Four of these are the axles on which a folding garden chair's seat turns; that makes 80,000 a year. Datum: the end face of a seat rail, measuring outward.

Inward, the rail has a 10.1 mm hole, 48 mm deep, with a flat M6 nut at the bottom. Outward comes a 3.3 mm gap, then a 21 mm thick post with a 10.2 mm running hole and a 2.3 mm deep recess for the bolt head. The front pair turns in 21 mm legs instead, with a 3.1 mm recess.

An M6 × 80 bolt passes through the part and is tightened fully against the nut. The post must still turn, and the gap must come out right without adjustment, since it sets a friction spring. The post's side load is up to 1,230 N, centred 12.7 mm outside the rail. Everything gets rained on.

If the bolt clamps steel on steel, it can be tight while the wood stays free. So the part is a plain tube from the nut to the recess floor: 48 + 3.3 + 21 - 2.3 = 70 mm. In the front legs' deeper recess the same tube ends 0.8 mm above the floor, so the legs float.

Outside diameter is 10 mm to suit both holes. A 1.5 mm wall leaves a 7 mm bore for the M6 bolt.

The bending moment peaks about 10 mm inside the rail, at roughly 21.5 N·m. The tube's section modulus is 75 mm³, so the stress is about 290 MPa. A 235 MPa mild steel would yield under that alone. The bolt adds compression: at 5 N·m it pulls with about 4.2 kN (torque over 0.2 × 6 mm), or 104 MPa on the tube's 40 mm². Together that is about 395 MPa, 11% over the 355 MPa at which S355 yields. So before any are made, the tube must be changed to cold-drawn, stress-relieved E355+SR, which yields at 450 MPa, and the bolts must be tightened to 5 N·m and no more.

It is sawn from precision tube, tumbled to remove burrs and zinc plated. Only the length needs care, because it sets the gap.

CAD program (OpenSCAD, mm):

```openscad
// Pivot bush. Z points outward from the nut, so the rail's end face is at z = 48.

$fn = 96;

FRAME_T = 21; // posts and rear legs
AXLE_D = 10; // outside of the bush
BUSH_WALL = 1.5; // steel tube that carries a seat pivot
BUSH_IN = 48; // its depth in the rail
DISC_H = 1.15;
SHIM = [21, 10.2, 0.5]; // washer between disc spring and wood: outside, bore, thickness
SINK_DEPTH = 2.3;
PIVOT_GAP = 2 * (SHIM[2] + DISC_H);
BUSH_L = BUSH_IN + PIVOT_GAP + FRAME_T - SINK_DEPTH;

module bush() {
    linear_extrude(height = BUSH_L)
        difference() {
            circle(d = AXLE_D);
            circle(r = AXLE_D / 2 - BUSH_WALL);
        }
}

bush();
```
